Required: the top closure of a grease dispenser's barrel. A pull rod passes through it, and it holds down the seat of the follower's spring. Users bang the rod's handle down onto it.

Heights from the barrel's top edge:
- Barrel: steel tube Ø58. A shallow groove, 0.3 deep, runs round it from −8.9 to −5.4.
- Spring seat on the edge: flange Ø57.4 × 1.5, crown Ø43 up to 4.5, ring Ø26 up to 6. The flange must not lift noticeably.
- Rod: Ø8, on the axis. Its Ø11 handle stem must land at 13.1.
- A small spring, Ø10.2, presses upward round the rod at about 12.
- Latch tab, 13 wide and 3 thick: leaves on one side between 12.4 and 21 mm from the axis. Pressed down, it comes to rest on the cap at 21.
- Pull on the rod: 300 N upward against the seat.
- Never opened in service. 250 a year.

A closed dome that takes knocks and is fixed for good can be one piece of sheet. I spin it from 1 mm DC01, which needs only a mandrel, mill the slot, then tumble and zinc plate it. DC01 is soft enough for the last step: the skirt is crimped once the cap sits on the barrel.

The skirt laps the tube by 11.9 mm and is rolled into its groove, 0.3 mm deep. A 300 N pull bears on π × 57.7 × 0.3 = 54 mm², or 5.5 MPa. The rim flares slightly, so it slips over the tube.

The shoulder's inner corner, R2.5, meets the edge of the seat's flange and holds it down. Above, a dome of R36 outside clears the seat's crown and ends in a flat about Ø12 across, on which the Ø11 stem lands. The rod's hole is Ø8.5.

The tab's slot is 15 wide and runs from 12 to 21 mm from the axis. Its outer edge is the tab's rest.

The model, in FreeCAD:

```python
"""Cap, as crimped onto the barrel. z = 0 is its rim, 11.9 below the barrel's top edge."""

import math
import FreeCAD as App
import Part
from FreeCAD import Vector

BARREL_D = 58
SHEET_T = 1
CAP_SHOULDER = 15.5
CAP_H = 25
CAP_FLARE, CAP_FLARE_H, CAP_CORNER_R = 0.8, 3, 2.5
CAP_PLAY, CRIMP_DEPTH, CRIMP_TOP, CRIMP_RAMP = 0.15, 0.3, 6.5, 1  # the skirt is rolled into a groove in the barrel, which leaves a faint waist
DOME_R, DOME_FLAT_R, DOME_BLEND = 36, 6.5, 2
ROD_HOLE = 8.5
TAB_SLOT_W, TAB_SLOT_START, TAB_SLOT_END, TAB_SLOT_R = 15, 12, 21, 1.2  # its inner edge stays clear of the tab at full tilt


def dome_height(r, inside=False):
    """Height of the cap's dome over its rim, at a distance r from the rod."""
    centre = CAP_H - math.sqrt(DOME_R**2 - DOME_FLAT_R**2)
    return centre + math.sqrt((DOME_R - SHEET_T * inside) ** 2 - r**2)


def segment(start, end):
    return Part.LineSegment(start, end).toShape()


def arc(centre, start, end):
    """The shorter arc from start to end."""
    middle = centre + (start + end - centre * 2).normalize() * (start - centre).Length
    return Part.Arc(start, middle, end).toShape()


def spun(line, thickness=SHEET_T):
    """Half section of a spun piece: one sheet's thickness on the outside of the mandrel's line."""
    outside = []
    for edge in line:
        first, last = edge.FirstParameter, edge.LastParameter
        points = []
        for parameter in (first, (first + last) / 2, last):
            tangent = edge.tangentAt(parameter)
            points.append(edge.valueAt(parameter) + Vector(tangent.z, 0, -tangent.x) * thickness)
        if isinstance(edge.Curve, Part.Circle):
            outside.append(Part.Arc(*points).toShape())
        else:
            outside.append(segment(points[0], points[2]))
    rim = segment(line[0].valueAt(line[0].FirstParameter), outside[0].valueAt(outside[0].FirstParameter))
    hole = segment(line[-1].valueAt(line[-1].LastParameter), outside[-1].valueAt(outside[-1].LastParameter))
    edges = Part.sortEdges([*line, hole, *reversed(outside), rim])[0]
    return Part.Face(Part.Wire(edges))


def cap_mandrel(crimped=True):
    """The cap's inside, from its rim to the rod's hole; the blank's skirt is straight."""
    wall, shoulder, floor = BARREL_D / 2 + CAP_PLAY, CAP_SHOULDER - SHEET_T, BARREL_D / 2 - CRIMP_DEPTH
    skirt = [(floor, CAP_FLARE_H), (floor, CRIMP_TOP), (wall, CRIMP_TOP + CRIMP_RAMP * (wall - floor) / CRIMP_DEPTH)] if crimped else [(wall, CAP_FLARE_H)]
    centre = Vector(0, 0, dome_height(0) - DOME_R)
    dome_r = DOME_R - SHEET_T

    # blend between the shoulder and the dome
    blend_r = DOME_BLEND + SHEET_T
    blend_z = shoulder + blend_r
    blend = Vector(math.sqrt((dome_r + blend_r) ** 2 - (blend_z - centre.z) ** 2), 0, blend_z)
    foot = centre + (blend - centre).normalize() * dome_r

    # bend between the dome and the flat around the rod
    bend_r = 2 * CAP_CORNER_R
    bend_z = CAP_H - SHEET_T - bend_r
    bend = Vector(math.sqrt((dome_r - bend_r) ** 2 - (bend_z - centre.z) ** 2), 0, bend_z)
    crown = centre + (bend - centre).normalize() * dome_r

    shoulder_end = Vector(blend.x, 0, shoulder)
    flat_start = Vector(bend.x, 0, CAP_H - SHEET_T)

    points = [Vector(x, 0, z) for x, z in [(BARREL_D / 2 + CAP_FLARE, 0), *skirt, (wall, shoulder)]]
    points.append(shoulder_end)
    line = []
    position = points[0]
    for before, corner, after in zip(points, points[1:], points[2:]):
        back = (before - corner).normalize()
        ahead = (after - corner).normalize()
        half = back.getAngle(ahead) / 2
        start = corner + back * (CAP_CORNER_R / math.tan(half))
        end = corner + ahead * (CAP_CORNER_R / math.tan(half))
        corner_centre = corner + (back + ahead).normalize() * (CAP_CORNER_R / math.sin(half))
        line += [segment(position, start), arc(corner_centre, start, end)]
        position = end
    line += [
        segment(position, shoulder_end),
        arc(blend, shoulder_end, foot),
        arc(centre, foot, crown),
        arc(bend, crown, flat_start),
        segment(flat_start, Vector(ROD_HOLE / 2, 0, CAP_H - SHEET_T)),
    ]
    return line


def tab_slot():
    slot = Part.makeBox(TAB_SLOT_END - TAB_SLOT_START, TAB_SLOT_W, CAP_H, Vector(TAB_SLOT_START, -TAB_SLOT_W / 2, 0))
    upright = [e for e in slot.Edges if e.BoundBox.ZLength > CAP_H / 2]
    return slot.makeFillet(TAB_SLOT_R, upright)


crimped = True

cap = spun(cap_mandrel(crimped)).revolve(Vector(0, 0, 0), Vector(0, 0, 1), 360)
cap = cap.cut(tab_slot())

result = cap
Part.show(result)
```
